- A small platform on top of a running robot's beam, for its emergency stop switch and fuse holder.
- Datum: the middle of the first screw line; x runs toward the beam's end.
- Supports: flat members at x = 0 and x = 96, each with two M4 threads 27 mm to each side. The first member's surface starts at x = −10, and another panel stands there.
- Stop switch: 36 mm across, centred at x = 46, 4 mm right of the middle. Two M3 threads in its base lie 10 mm to each side of its centre.
- Fuse holder: 22 along x and 44 across, centred at x = 115, 10 mm right, with the same two threads.
- Lashed spring ends move past on both sides, 67 mm apart.
- Load: someone slaps the button, 100 N.
- Leads run across its top, past the switch to the fuse holder, and hands come near. One a year.

The button decides the thickness, because it is hit hard in mid-span. On 3 mm aluminium, 100 N between supports 96 mm apart gives a moment of 2,400 N mm, and 27 MPa across the switch's two screw holes. The plate sinks about 0.2 mm, so the switch feels firm.

The width is 66 mm, just inside the springs' 67 mm. It still leaves 3.7 mm of metal outside the M4 holes, and the fuse holder's outer end stays on the plate.

The plate starts 6 mm before the first screw line, clear of the panel there. It runs on to x = 127, so the fuse holder is fully carried beyond the second support. That makes it 133 mm long.

It is a flat laser-cut piece with four 4.5 mm and four 3.4 mm holes. The M3 screws enter from below. Tumbling takes the sharp edges off for hands and leads, and it is anodised black.

The part in CadQuery (millimetres):

```python
"""Deck. x counts from the robot's hip axis, so the brief's datum lies at x = 350; y runs to the left, and the underside is z = 0."""

import cadquery as cq

FAR_X = 452
WALL_T = 12
BAR_XS = (195, 350)
DECK_SCREW_Y = 27
UNIT_SCREW_Y = 10
DECK_T, DECK_HALF = 3, 33
BUTTON_SPOT = (396, -4)
FUSE_SPOT = (465, -10)
CLEARANCE = {3: 3.4, 4: 4.5, 5: 5.5, 6: 6.6}

DECK_XS = (BAR_XS[1] - 6, FUSE_SPOT[0] + 12)
DECK_SCREWS = [(x, s * DECK_SCREW_Y) for x in (BAR_XS[1], FAR_X - WALL_T / 2) for s in (-1, 1)]
UNIT_SCREWS = [(x, y + s * UNIT_SCREW_Y) for x, y in (BUTTON_SPOT, FUSE_SPOT) for s in (-1, 1)]

deck = (
    cq.Workplane("XY", origin=(sum(DECK_XS) / 2, 0, 0))
    .rect(DECK_XS[1] - DECK_XS[0], 2 * DECK_HALF)
    .extrude(DECK_T)
    .edges("|Z")
    .fillet(2)
    .faces(">Z")
    .workplane(origin=(0, 0, DECK_T))
    .pushPoints(DECK_SCREWS)
    .hole(CLEARANCE[4])
    .faces(">Z")
    .workplane(origin=(0, 0, DECK_T))
    .pushPoints(UNIT_SCREWS)
    .hole(CLEARANCE[3])
)

result = deck
```
